Between a robot joint's housing and its turning flange is a gap through which a fitter tightens ten screws. In use it needs a splash cover that can be moved aside but not lost.

Measure from the housing's shoulder toward the flange. The housing's nose is Ø112.4 and ends at 5.4. The flange's lip, Ø114.6, begins at 10 and turns at up to 25 rpm. A rubber band, 4.5 wide, sits on the nose against the shoulder and keeps the cover in place; the fitter pulls it back first. The band is moulded with a bore of 111 and Ø115 outside; stretched onto the nose, its 2 mm wall brings it to Ø116.4, and the cover should be flush with it.

There is no load but a knock or a light rub on the lip. Real sealing is done further in. 3,000 a year are needed.

The cover has two positions, and both set its width. In use it lies between the band at 4.5 and the lip at 10. A width of 5.3 mm leaves 0.2 mm to the turning lip. With the band pulled back, the ring slides to the shoulder, where its 5.3 mm fit on the 5.4 mm nose and the whole gap is open.

It is a plain closed ring, so it stays captive between housing and flange. The outside is Ø116.4, flush with the stretched band; at the band's moulded Ø115 it would lie 0.7 mm below it all round. The bore of 112.6 has 0.1 mm of play all round and slides by hand. That leaves a wall of 1.9 mm.

Acetal slides well if the ring touches the lip. At 3,000 a year a small mould is justified, and it avoids turning a thin ring that would spring out of round in the chuck.

The part in build123d (millimetres):

```python
"""Large sliding ring. Z = 0 is its end at the flange's lip; +Z runs toward the housing's shoulder."""

from types import SimpleNamespace as Sizes
from build123d import *

LARGE = Sizes(
    name="Large", barrel=117, front=115, nose=112.4, band_bore=111, to_flange=73.5, to_branch=67, collar=11, rim=46, blend=2.5, crease=(-61, -33), nose_land=5.5, rim_bead=0,
    top=81, cap_wall=2.5, cap_edge=6, cap_circle=96, cap_angles=(45, 135, 225, 315), standoff=35,
    spigot=109, recess=6, circle=97, bolt=4, bolt_length=14, keyhole=8.8, gap=4.6,
    rib_rings=(16, 19, 38.5, 44.5, 52.5), pocket_depth=13, window=22, window_floor=46.5,
    ratio=121, gear=110, gear_circle=102, gear_screws=12, gear_screw=4, gear_screw_length=30, web=-29, brim=3.5, race=18.5,  # a size 25 hat-type strain-wave unit
    spline=85, spline_front=-63, spline_width=10, pitch_circle=64, spline_circle=77, spline_screws=16,
    gear_size=25, gear_torques=(140, 217, 395),  # N m: mean load, repeated peak, emergency stop
    bearing=(25, 37, 7), preload=180, preload_strip=0.6, preload_bore=28, shim_bore=30, web_seal=(25, 32, 4), nose_seal=(20, 26, 4), shaft_end=22, flats=20.6, shaft_bore=16.5, clutch=34, clutch_force=170, clutch_strip=0.4,
    clip=1.2, clip_groove=21, clip_land=1.8, clip_back=2.8, clip_lug=4.2,  # DIN 471 22 x 1.2
    stator=85, stator_bore=53, magnet_bore=36, stack=(-14, 5), coil=5, slots=18, seat=14, rear_bore=107,
    carrier_circle=96, skirt=87, notch=30, pin_radius=33, encoder=49, post_circle=76, post=18, board=104,
    tube_bearing=(15, 21, 4), tube_stock=16, tube_bore=12, hub=41, hub_circle=32, hub_screw=3,
    wire=3, wire_run=51.3, terminal=26, terminal_pitch=5.08, can_socket=15, phase_wire=2.6, phase_pitch=5.7, phase_socket=40, phase_pegs=[(34.4, 5.3)], brake_socket=(-20, -40),
    speed=150, rated=135, peak=200,
)
SMALL = Sizes(
    name="Small", barrel=77, front=75.4, nose=72.4, band_bore=70.8, to_flange=54, to_branch=48.5, collar=10, rim=36, blend=2, crease=(-42.5, -22), nose_land=0, rim_bead=0.4,
    top=62, cap_wall=2, cap_edge=2.5, cap_circle=62, cap_angles=(60, 180, 300), standoff=25,
    spigot=71, recess=5.5, circle=62, bolt=3, bolt_length=12, keyhole=6.8, gap=3.5,
    rib_rings=(11, 13.6, 24.4, 27, 34), pocket_depth=11, window=16, window_floor=30.5,
    ratio=101, gear=70, gear_circle=64, gear_screws=8, gear_screw=3, gear_screw_length=20, web=-23.5, brim=2.5, race=12.5,  # size 14 likewise
    spline=50, spline_front=-47, spline_width=6, pitch_circle=36, spline_circle=44, spline_screws=8,
    gear_size=14, gear_torques=(14, 36, 70),
    bearing=(17, 26, 5), preload=70, preload_strip=0.35, preload_bore=19, shim_bore=21, web_seal=(17, 23, 3), nose_seal=(13, 19, 3), shaft_end=15, flats=13.8, shaft_bore=11, clutch=25, clutch_force=50, clutch_strip=0.2,
    clip=1, clip_groove=14.3, clip_land=1.2, clip_back=2.2, clip_lug=3.6,  # DIN 471 15 x 1
    stator=54, stator_bore=32, magnet_bore=22, stack=(-12.5, 0.5), coil=3, slots=12, seat=7, rear_bore=71,
    carrier_circle=62, skirt=55, notch=18, pin_radius=22, encoder=29, post_circle=48, post=15, board=68,
    tube_bearing=(10, 15, 4), tube_stock=10.5, tube_bore=8, hub=32, hub_circle=25, hub_screw=2.5,
    wire=1.8, wire_run=34, terminal=17.8, terminal_pitch=3.5, can_socket=10.3, phase_wire=1.6, phase_pitch=3.96, phase_socket=24.5, phase_pegs=[], brake_socket=(-19, -21),
    speed=180, rated=14, peak=35,
)
LIP = 1
BAND_WIDTH = 4.5
FLANGE_RELIEF = 1
COVER_THICK = 2
COVER_RIM = 9
PLATE = 7
PLATE_LIP = 1.5
WAVE_WASHER = 2
SHIM = 0.5
STOP_SHOULDER = 0.8
CARRIER_HEIGHT = 25
STAR_HEIGHT = 10
STAR_THICK = 2
CLUTCH_WASHER, CLUTCH_SPRING, CLIP_PLAY = 1, 2.8, 0.1
ENCODER_HUB = 7
OUTPUT_DISC = 2.5
SET_SCREW = 3
READER = (12, 18, 2.5)
READER_GAP = 0.7
for j in (LARGE, SMALL):
    j.face = -j.to_flange - j.recess  # the output flange's face
    j.nose_end = -j.to_flange + LIP + j.gap
    j.shoulder = -j.to_flange + j.collar
    j.branch_floor = j.to_branch - j.recess
    j.lip = j.front - 0.4
    j.race_front = j.web - j.brim - j.race
    j.spline_back = j.spline_front + j.spline_width
    j.gear_angles = [360 * (k + 0.5) / j.gear_screws for k in range(j.gear_screws)]
    j.spline_angles = [360 * (k + 0.5) / j.spline_screws for k in range(j.spline_screws)]
    j.front_bearing = j.web + COVER_THICK
    j.shim = j.seat + PLATE - PLATE_LIP - WAVE_WASHER - SHIM
    j.rear_bearing = j.shim - j.bearing[2]
    j.washer_room = j.bearing[1] - 2 * STOP_SHOULDER
    j.cover = j.bearing[1] + 2 * COVER_RIM
    j.cover_circle = j.bearing[1] + COVER_RIM
    j.web_seal_back = j.front_bearing - 0.5
    j.nose_seal_back = j.spline_front - FLANGE_RELIEF - j.nose_seal[2]
    j.tube = j.tube_bearing[0]
    j.star = j.seat + STAR_HEIGHT
    j.motor_ring = j.star + STAR_THICK + CLUTCH_WASHER + CLUTCH_SPRING
    j.wave_hub = j.spline_front + 0.5 + j.clip_land + CLIP_PLAY + j.clip
    j.deck = j.seat + CARRIER_HEIGHT
    j.output_ring = j.deck + READER[2] + READER_GAP
    j.board_height = j.deck + j.post
    j.tube_end = j.output_ring + ENCODER_HUB
    j.tube_step = j.tube - 0.4
    j.cap_seat = j.deck + j.standoff
    j.reader_screws = j.encoder / 2 + 5.5
    j.motor_lead = (j.encoder / 2 + 2, -11.5)
    j.output_lead = (j.encoder / 2 + 7.5, 0)
    j.set_screw = (j.tube_step / 2 + SET_SCREW, 0, (OUTPUT_DISC + ENCODER_HUB) / 2)
    j.socket_reach = 0.37 * j.board
    j.branch_can = (j.terminal + 1.5, j.window / 2 + 2)
LOW = (Align.CENTER, Align.CENTER, Align.MIN)


def sliding_ring_width(j):
    return j.collar - BAND_WIDTH - LIP - 0.2


j = LARGE

with BuildPart() as piece:
    Cylinder((j.nose + j.front - j.band_bore) / 2, sliding_ring_width(j), align=LOW)  # flush with the band as stretched onto the nose
    Hole(j.nose / 2 + 0.1)

result = piece.part
```
